Front cover of a robot's right thigh. Datum: hip pitch axis at the leg's middle; x forward, y left (outside is negative), z up.

- Thigh frame: outer face at y −25, M3 threads at (x, z) = (76, −170) and (52, −255).
- Outer skin, shared with the neighbouring covers: front at x 78, 112 and 122, outside at y −48, −80 and −89, for z −330, −130 and −65.
- Flush soft panels, 3.5 mm thick, need a base for tape. Front borders (x, z): outside (14, −330), (72, −190), (106, −60); inside (52, −320), (98, −130), (106, −60), and across the front (y, z) (8, −180), (−28, −88).
- Round hip cap outside: skirt radius 84 about the axis, face radius 93 about x 9.
- The hip cradle, radius 53 about the vertical axis, turns inside the front edge.
- Knee cuff: below z −320, rising 12° forward.
- Knocks only; 100 a year.

One hundred curved shells a year don't repay a mould. I sinter this one in PA12 with a 2 mm skin, then sand and paint it.

It is a single band from the cuff up over the hip cap, so no joint shows across the front. Two tabs, 5 mm thick, reach in to the frame and take the M3 screws.

Along the soft panels, between z −290 and −125, the shell carries lips 1.5 mm thick. They lie 5.5 mm under the skin: 3.5 mm for the panel and 2 mm for its hook-and-loop tape when closed. At the panels' own thickness they would leave no room for the tape, and the panels would stand 2 mm proud. The neighbouring cover holds the same panels, so I ask its designer to set its lips 5.5 mm under the skin too.

The upper front edge runs at y −55, which is 2 mm outside the turning cradle. There the edge turns inward as a flange and ends just clear of the cap's skirt. This closes the gap and stiffens a free edge. Over the cap the band runs out to a point. The band's edge there has a radius of 93.5 mm, about the same centre as the cap's face. At the face's own 93 mm the two painted edges would touch; this leaves 0.5 mm between them.

The shell is drawn leaning 42°, as it lies in the powder bed.

CAD program (build123d, mm):

```python
"""Right thigh front shell."""

import math
from collections import namedtuple
from functools import cache
from build123d import *

X, Y, Z = Vector(1, 0, 0), Vector(0, 1, 0), Vector(0, 0, 1)
ORIGIN = (0, 0, 0)
FAR = 500  # past any piece
Thread = namedtuple("Thread", "pitch hole head bore key")
METRIC = {2: Thread(0.4, 2.2, 3.8, 4.3, 1.5), 2.5: Thread(0.45, 2.7, 4.5, 4.9, 2), 3: Thread(0.5, 3.4, 5.5, 6.1, 2.5),
          4: Thread(0.7, 4.5, 7, 7.6, 3), 5: Thread(0.8, 5.5, 8.5, 9.2, 4), 6: Thread(1, 6.6, 10, 11.2, 5),
          8: Thread(1.25, 9, 13, 14.5, 6), 10: Thread(1.5, 11, 16, 17.5, 8)}
CAP = "ISO4762"
SUNK = "ISO10642"
Fix = namedtuple("Fix", "size length grip plane points kind", defaults=[CAP])


def plane(way, at=0):
    """The plane square to an axis at that coordinate; its sketch shows (y, z), (x, z) or (x, y), with the first reversed if it faces -X, +Y or -Z."""
    across = Y * way.X - X * way.Y + X * way.Z
    return Plane(Vector(abs(way.X), abs(way.Y), abs(way.Z)) * at, across, way)


def fix(size, length, grip, way, at, points, kind=CAP):
    """Screws along an axis with their heads toward way, at points given as (y, z), (x, z) or (x, y)."""
    return Fix(size, length, grip, plane(way, at), [(u * (way.X - way.Y + way.Z), v) for u, v in points], kind)


PLATE = 10
CRADLE_R = 53
THIGH_GAP = 15
SHELL_FIX = fix(3, 10, 5, Y, THIGH_GAP + PLATE, [(76, -170), (52, -255)])
THIGH_ROWS = [(-388, -54, 71, -43, 45, 2.8, 0), (-330, -57, 78, -45, 48, 2.8, 2), (-220, -62, 94, -52, 64, (3.2, 3), 12), (-130, -70, 112, -56, 80, (3.6, 3), 22),
              (-65, -86, 122, -54, 89, (4, 3), 35), (99, -85, 119, -46, 91, (4.8, 3), 48)]
OUTER_PANEL = [(-150, -400), (14, -400), (14, -330, 300), (72, -190, 400), (106, -60, 110), (104, -38), (-150, -38)]
INNER_PANEL = [(-150, -170), (-45, -170), (-39, -220), (-23, -330), (-23, -400), (40, -400), (52, -320, 300), (98, -130, 300), (106, -60), (-150, -60)]
INNER_FRONT = [(-FAR, -300), (-45, -300), (-8, -180, 250), (22, -127, 60), (28, -88), (28, -60), (-FAR, -60)]  # the inner panel from the front: soft where the raised thigh meets the pelvis
BACK_STRIP = (3, 3, 10, 20, 24, 24)  # half width of the back shell at each row
CUFF_LOW, CUFF_HIGH, CUFF_SLANT = -372, 52, 12
HIP_CAP_R = 93
HIP_CAP_GAP = 0.5  # between the cap's face and the shell's edge, both painted
HIP_CAP_X = 9
HIP_SKIRT = 84
HIP_OPENING, KNEE_SLOT = (37, -93), (39, -165)
HIP_EDGE = (CRADLE_R + 2, 32)  # in front the shell's edge passes outside the cradle: distance from the leg's middle, radius of its sweep inward
HIP_RETURN = [(14, 150), (14, 0), (82, 0), (86, -56, 70), (130, -98), (130, 150)]  # that edge's flange, from the side
HIP_TAIL = [(8, HIP_EDGE[0] - 1, 60), (-44, 84)]  # over the disc the shell runs out to a point
SHELL_LEAN = 42  # the front shell is drawn leaning, as it lies in the printer
SHELL, FOAM, TAPE = 2, 3.5, 2  # the tape is closed, between a soft panel and its lip
LIP, LIP_WIDE, LIP_ROOT = 1.5, 8, 5  # under the edges of the soft panels, for their hook-and-loop tape


def outline(corners):
    """A polygon; a third number rounds that corner, or chamfers it if negative."""
    points, ends = [Vector(*c[:2]) for c in corners], []
    for k, corner in enumerate(corners):
        here, size = points[k], corner[2] if len(corner) > 2 else 0
        back, on = (points[k - 1] - here).normalized(), (points[(k + 1) % len(points)] - here).normalized()
        half = math.radians(back.get_angle(on)) / 2
        cut = size / math.tan(half) if size > 0 else -size
        ends.append((here + back * cut, here + (back + on).normalized() * size * (1 / math.sin(half) - 1) if size > 0 else None, here + on * cut))
    return closed(ends)


def round_circles(circles):
    """The outline that runs anticlockwise round circles (x, y, radius), as a belt would; a negative radius hollows it."""
    normals = []
    for (x0, y0, r0), (x1, y1, r1) in zip(circles, circles[1:] + circles[:1]):
        normals.append(math.atan2(y1 - y0, x1 - x0) - math.acos((r0 - r1) / math.hypot(x1 - x0, y1 - y0)))
    ends = []
    for k, (x, y, r) in enumerate(circles):
        sweep = (normals[k] - normals[k - 1]) % math.tau - (r < 0) * math.tau
        ends.append([Vector(x + r * math.cos(normals[k - 1] + sweep * f), y + r * math.sin(normals[k - 1] + sweep * f)) for f in (0, 0.5, 1)])
    return closed(ends)


def closed(ends):
    edges = []
    for (start, middle, end), following in zip(ends, ends[1:] + ends[:1]):
        if (start - end).length > 1e-6:
            edges.append(Edge.make_line(start, end) if middle is None else Edge.make_three_point_arc(start, middle, end))
        if (end - following[0]).length > 1e-6:
            edges.append(Edge.make_line(end, following[0]))
    return Face(Wire(edges))


def disc(d, centre=(0, 0)):
    return Face(Wire.make_circle(d / 2, Plane((*centre, 0))))


def box(u0, u1, v0, v1, radius=0):
    return outline([(u0, v0, radius), (u1, v0, radius), (u1, v1, radius), (u0, v1, radius)])


def slot(a, b, width):
    return round_circles([(*a, width / 2), (*b, width / 2)])


def prism(sketch, axis, a, b):
    return Solid.extrude(plane(-Y if axis == Y else axis, a) * sketch, axis * (b - a))


def pad(sketch, axis, a, b, mode=Mode.ADD):
    extrude(plane(-Y if axis == Y else axis, a) * sketch, b - a, dir=axis, mode=mode)


def pocket(sketch, axis, a=-FAR, b=FAR):
    pad(sketch, axis, a, b, Mode.SUBTRACT)


def trim(sketch, axis, a=-FAR, b=FAR):
    pad(sketch, axis, a, b, Mode.INTERSECT)


def holes(d, points, axis, a=-FAR, b=FAR):
    add([prism(disc(d, p), axis, a, b) for p in points], mode=Mode.SUBTRACT)


def along_screws(screws, d, a, b):
    return [Solid.make_cylinder(d / 2, b - a, Plane(screws.plane.from_local_coords((*p, a)), z_dir=screws.plane.z_dir)) for p in screws.points]


def clearance(screws, sink=0):
    """Clearance holes, countersunk, or counterbored by sink."""
    thread = METRIC[screws.size]
    add(along_screws(screws, thread.hole, 0, screws.grip), mode=Mode.SUBTRACT)
    if screws.kind == SUNK:
        head = 1.12 * screws.size
        with Locations(*[screws.plane * Pos(*p, screws.grip) for p in screws.points]):
            Cone(thread.hole / 2, head, head - thread.hole / 2, align=(Align.CENTER, Align.CENTER, Align.MAX), mode=Mode.SUBTRACT)
    if sink:
        add(along_screws(screws, thread.bore, screws.grip, screws.grip + sink), mode=Mode.SUBTRACT)


def section(x, y0, y1, z0, z1, upper, lower, mid):
    """The outline across X, widest at mid. Fullness 2 is an ellipse, 6 nearly a rectangle."""
    y, edges = (y0 + y1) / 2, []
    for wide, high, fullness, way in ((y1, z1, upper, 1), (y0, z1, upper, -1), (y0, z0, lower, 1), (y1, z0, lower, -1)):
        pull = min((8 * 0.5 ** (1 / fullness) - 4) / 3, 1)
        edges.append(Edge.make_bezier(*[(x, wide, mid), (x, wide, mid + pull * (high - mid)), (x, y + pull * (wide - y), high), (x, y, high)][::way]))
    return Wire(edges)


def rounded_end(row, depth, how):
    """Rows that close an end over depth, as a "dome" or as a "barrel" about Z with rounded rims."""
    x, y0, y1, z0, z1, upper, lower, mid = row
    y, rows = (y0 + y1) / 2, []
    for f in (0.12, 0.2, 0.3, 0.4, 0.5, 0.6, 0.7, 0.8, 0.87, 0.93, 0.97, 0.99, 1):
        high = f if how == "dome" else 1 - (1 - f) ** 4 * {"barrel": 1.3, "drum": 0.2}[how]
        rows.append((x + depth * (1 - math.sqrt(1 - f * f)), y + (y0 - y) * f, y + (y1 - y) * f, mid + (z0 - mid) * high, mid + (z1 - mid) * high, upper, lower, mid))
    return rows


def even(rows, count=44):
    """Rows at even steps, on curves that pass through the given ones and never overshoot them."""
    steps = [math.hypot(b[0] - a[0], max(abs(v - u) for u, v in zip(a[1:5], b[1:5]))) for a, b in zip(rows, rows[1:])]
    rates = [[(v - u) / h for u, v in zip(a, b)] for a, b, h in zip(rows, rows[1:], steps)]
    slopes = [rates[0], *([2 * p * q / (p + q) if p * q > 0 else 0 for p, q in zip(a, b)] for a, b in zip(rates, rates[1:])), rates[-1]]
    out = []
    for i in range(count):
        s, k = i * sum(steps) / (count - 1), 0
        while k < len(steps) - 1 and s > steps[k]:
            s, k = s - steps[k], k + 1
        t, h = s / steps[k], steps[k]
        out.append([(1 + 2 * t) * (1 - t) ** 2 * a + t * (1 - t) ** 2 * h * p + t * t * (3 - 2 * t) * b + t * t * (t - 1) * h * q
                    for a, b, p, q in zip(rows[k], rows[k + 1], slopes[k], slopes[k + 1])])
    return out


def body(rows, at=Plane.XY, wall=0, start=None, end=None):
    """A loft along X through rows (x, y0, y1, z0, z1, fullness, mid), or with wall the room inside it. start, end: (depth, how) closes that end."""
    rows = [(*r[:5], *(r[5] if isinstance(r[5], tuple) else (r[5], r[5])), r[6] if len(r) > 6 else (r[3] + r[4]) / 2) for r in rows]
    near = [(rows[max(k - 1, 0)], rows[min(k + 1, len(rows) - 1)]) for k in range(len(rows))]
    rows = [(r[0], *(r[i] + wall * math.hypot(1, (b[i] - a[i]) / (b[0] - a[0])) * (1 if i % 2 else -1) for i in range(1, 5)), *r[5:]) for r, (a, b) in zip(rows, near)]
    for way, how in ((1, start), (-1, end)):
        first, *rest = rows[::way]
        first = (first[0] + way * (wall if how else -bool(wall)), *first[1:])
        rows = ((rounded_end(first, way * (how[0] - wall), how[1]) if how else [first]) + rest)[::way]
    return Solid.make_loft([at * section(*r) for r in even(rows)])


STANDING = Plane(ORIGIN, Z, Y)


def cuff_line(rise):
    """Everything below the slanted line that runs rise above the cuff's lower edge."""
    slope = math.tan(math.radians(CUFF_SLANT))
    return outline([(-150, -FAR), (150, -FAR), *[(x, CUFF_LOW + rise + slope * x) for x in (150, -150)]])


@cache
def thigh_body(wall=0):
    return body(THIGH_ROWS, STANDING, wall, end=(THIGH_ROWS[-1][0], "barrel"))


@cache
def thigh_skin(wall=SHELL):
    """Open at the hip for yoke and cradle, and behind the knee for the folded shin."""
    (hip_y, hip_z), (knee_y, knee_z), (edge, sweep) = HIP_OPENING, KNEE_SLOT, HIP_EDGE
    with BuildPart() as skin:
        add(thigh_body())
        add(thigh_body(wall), mode=Mode.SUBTRACT)
        pocket(box(-FAR, edge, hip_z, FAR, sweep), X, 0, FAR)
        pocket(box(-FAR, hip_y, hip_z, FAR, 24), X, -FAR, 0)
        pocket(box(-knee_y, knee_y, -FAR, knee_z, 16), X, -FAR, 0)
        holes(2 * (HIP_CAP_R + HIP_CAP_GAP), [(HIP_CAP_X, 0)], Y, 0, FAR)
    return skin.part


def thigh_side(side):
    """The room of the outer (1) or the inner (-1) panel."""
    seam = [(row[6] + half * side, row[0]) for row, half in zip(THIGH_ROWS, BACK_STRIP)]
    half = outline([(seam[0][0], -FAR), *seam, (side * FAR, seam[-1][1]), (side * FAR, -FAR)])
    with BuildPart() as room:
        pad(outline(OUTER_PANEL if side > 0 else INNER_PANEL), Y, -150, 150)
        trim(half, X)
        if side < 0:
            pad(outline(INNER_FRONT), X, 30, 150)
    return room.part


@cache
def thigh_lips(side):
    room = thigh_side(side)
    strip = Pos(LIP_ROOT, -side * LIP_ROOT) * room - Pos(-LIP_WIDE, side * LIP_WIDE) * room
    with BuildPart() as lips:
        add(thigh_body(SHELL / 2))
        add(strip & prism(box(-140, 140, -290, -125), Y, -140, 140), mode=Mode.INTERSECT)
        add(thigh_body(FOAM + TAPE + LIP), mode=Mode.SUBTRACT)
        add(room - thigh_body(FOAM + TAPE), mode=Mode.SUBTRACT)
    return lips.part


def thigh_shell(screws, region, reach):
    with BuildPart() as shell:
        for x, z in screws.points:
            pad(slot((-x, z), (reach, z), 14), Y, THIGH_GAP + PLATE, THIGH_GAP + PLATE + screws.grip)
        add(thigh_body(SHELL / 2), mode=Mode.INTERSECT)
        clearance(screws)
        add(thigh_skin() - thigh_side(1) - thigh_side(-1))
        add([thigh_lips(1), thigh_lips(-1)])
        trim(region, Y)
        pocket(cuff_line(CUFF_HIGH), Y)
    return shell.part


@cache
def make_left_thigh_front_shell():
    """One band from the cuff up over the disc. Its edge turns in to the skirt of the hip cap."""
    (edge, sweep), low = HIP_EDGE, HIP_OPENING[1]
    with BuildPart() as shell:
        pad(box(-FAR, edge + SHELL, low - SHELL, FAR, sweep + SHELL) - box(-FAR - 1, edge, low, FAR + 1, sweep), X, 0, FAR)
        trim(outline(HIP_RETURN) - disc(2 * HIP_SKIRT + 2), Y, 30, FAR)
        add(thigh_body(SHELL / 2), mode=Mode.INTERSECT)
        add(thigh_shell(SHELL_FIX, box(1, FAR, -FAR, FAR) + box(-FAR, 1, 0, FAR), 150))
        pocket(outline([(60, -FAR), (60, edge - 1), *HIP_TAIL, (-FAR, FAR), (-FAR, -FAR)]), Z, 0, FAR)
        add(shell.part.rotate(Axis.Y, SHELL_LEAN), mode=Mode.REPLACE)
    return shell.part


part = make_left_thigh_front_shell()

with BuildPart() as piece:
    add(part)
    mirror(about=Plane.XZ, mode=Mode.REPLACE)

result = piece.part
```
